We need 72 a year of the soft covering for rollers that feed and press adhesive tape.

- Each goes on a metal core 37.9 mm in diameter and 90 mm long.
- Five of a machine's six rollers run against another of them. Their centres are 48 mm apart, or 47.7 mm where a fixed pair must squeeze slightly.
- The tape is 35 mm wide. Its sticky side touches some of the rollers and must let go of them.
- An air cylinder presses a pair together with up to 245 N.
- A driven core can pass on up to 8 N m, at 15 rpm.
- Room temperature, dry.

The adhesive decides the material. Silicone releases it, where most rubbers would pick it up and wind the tape round the roller.

The cover is a plain sleeve, 48 mm outside, 38 mm inside and 90 mm long. Two equal rollers then just touch at 48 mm centres, and the fixed pair at 47.7 mm squeezes the rubber by 0.3 mm. The wall is 5 mm, soft enough to spread the pressure across the tape.

The bore leaves 0.05 mm a side on the core for the bond. At 8 N m the bond carries 8,000 / 19 = 420 N over 10,700 mm², only 0.04 MPa, so no keys or ribs are needed. The sleeve is cut to length from tube, which needs no mould. But an extruded silicone wall of 5 mm varies by about 0.35 mm either way, and two thin ones would leave the fixed pair 2 x 0.35 - 0.3 = 0.4 mm apart. So the tube is bought 50 mm outside, bonded to its core with silicone adhesive and ground there to 48 mm.

The part in CadQuery (millimetres):

```python
"""Roller cover."""

import cadquery as cq

ROLLER_D = 48
CORE_D = 38
ROLLER_LENGTH = 90


result = (
    cq.Workplane("XY")
    .circle(ROLLER_D / 2)
    .circle(CORE_D / 2)
    .extrude(ROLLER_LENGTH)
)
```
